Trailing wheels of a ceiling trolley each need a shaft, and one wheel of the pair also turns an encoder that measures the distance travelled. Distances run outward from the beam's middle plane. A ball bearing of 10 by 22 by 6 mm lies from 7 to 13 mm, a 2 mm spacer follows, and the wheel, with 12 mm bore and a 4 mm key, takes 15 to 38 mm. A bearing of 25 by 37 by 7 mm lies from 68 to 75 mm in a side plate whose outer face is at 78 mm. The encoder's 6 mm clamp coupling starts at 85 mm, and the encoder's own shaft at 96 mm. In the worst fall the wheel carries 1.9 kN. Make one shaft suit both wheels: 120 a year.

One bearing sits close to the beam, where there is only room for a small one, so the shaft grows outward in steps: 10, 12, 18 and 28 mm, then 25 mm for the large bearing. The step at 38 mm locates the wheel, and the 28 mm collar locates the large bearing's inner ring without touching the outer one.

The small bearing takes 1.9 × 45 / 61.5 = 1.39 kN. In the middle of the wheel this bends the shaft with 23 N m. Beside the 2.5 mm deep keyseat 132 mm³ of section modulus is left, so the stress is 174 MPa, which C45 bears.

A 6 mm stub runs out to 93 mm. It enters the coupling by 8 mm and stops 3 mm short of the encoder's shaft. The other wheel leaves the stub unused, which costs less than keeping a second kind of shaft. It is turned from bar and keyseated.

CAD program (OpenSCAD, mm):

```openscad
// Free shaft.

$fn = 96;
eps = 0.01;

WHEEL_Y = 15;
WHEEL_W = 23;
WHEEL_SHAFT_D = 12;
CHEEK_IN = 68;
CHEEK_T = 10;
CHEEK_OUT = CHEEK_IN + CHEEK_T;
CAGE_WEB = 13;
SPROCKET_Y = WHEEL_Y + WHEEL_W;
SPROCKET_L = 28;
STUB_D = 6;
STUB_L = 15;
JOURNAL_FIT = 0.01;
BORE_6805 = 25;
BORE_6900 = 10;

// Radius of the shaft that a bearing is pressed on.
function journal_r(bore) = (bore + JOURNAL_FIT) / 2;

KEY_Y = WHEEL_Y + 4;
KEY_W = 4;
KEY_L = 16;
KEY_DEEP = 2.5;

BEVEL = 0.5;
SHOULDER_BEVEL = 0.4;

module keyway() {
    translate([WHEEL_SHAFT_D / 2 - KEY_DEEP, 0, 0])
        hull()
            for (z = [KEY_Y + KEY_W / 2, KEY_Y + KEY_L - KEY_W / 2])
                translate([0, 0, z])
                    rotate([0, 90, 0])
                        cylinder(d = KEY_W, h = KEY_DEEP + eps);
}

// Along z, which counts outward from the beam's middle plane, from the small bearing to the end of the stub.
module wheel_shaft() {
    r = WHEEL_SHAFT_D / 2 - 0.01;
    small = journal_r(BORE_6900);
    big = journal_r(BORE_6805);
    stub = STUB_D / 2;
    collar = SPROCKET_Y + SPROCKET_L;
    start = CAGE_WEB - 6;
    end = CHEEK_OUT + STUB_L;

    difference() {
        rotate_extrude()
            polygon([
                [0, start],
                [small - BEVEL, start],
                [small, start + BEVEL],
                [small, WHEEL_Y],
                [r - SHOULDER_BEVEL, WHEEL_Y],
                [r, WHEEL_Y + SHOULDER_BEVEL],
                [r, SPROCKET_Y],
                [9, SPROCKET_Y],
                [9, collar],
                [14, collar],
                [14, CHEEK_IN],
                [big, CHEEK_IN],
                [big, CHEEK_OUT - 1 - BEVEL],
                [big - BEVEL, CHEEK_OUT - 1],
                [stub, CHEEK_OUT - 1],
                [stub, end - BEVEL],
                [stub - BEVEL, end],
                [0, end]
            ]);
        keyway();
    }
}

wheel_shaft();
```
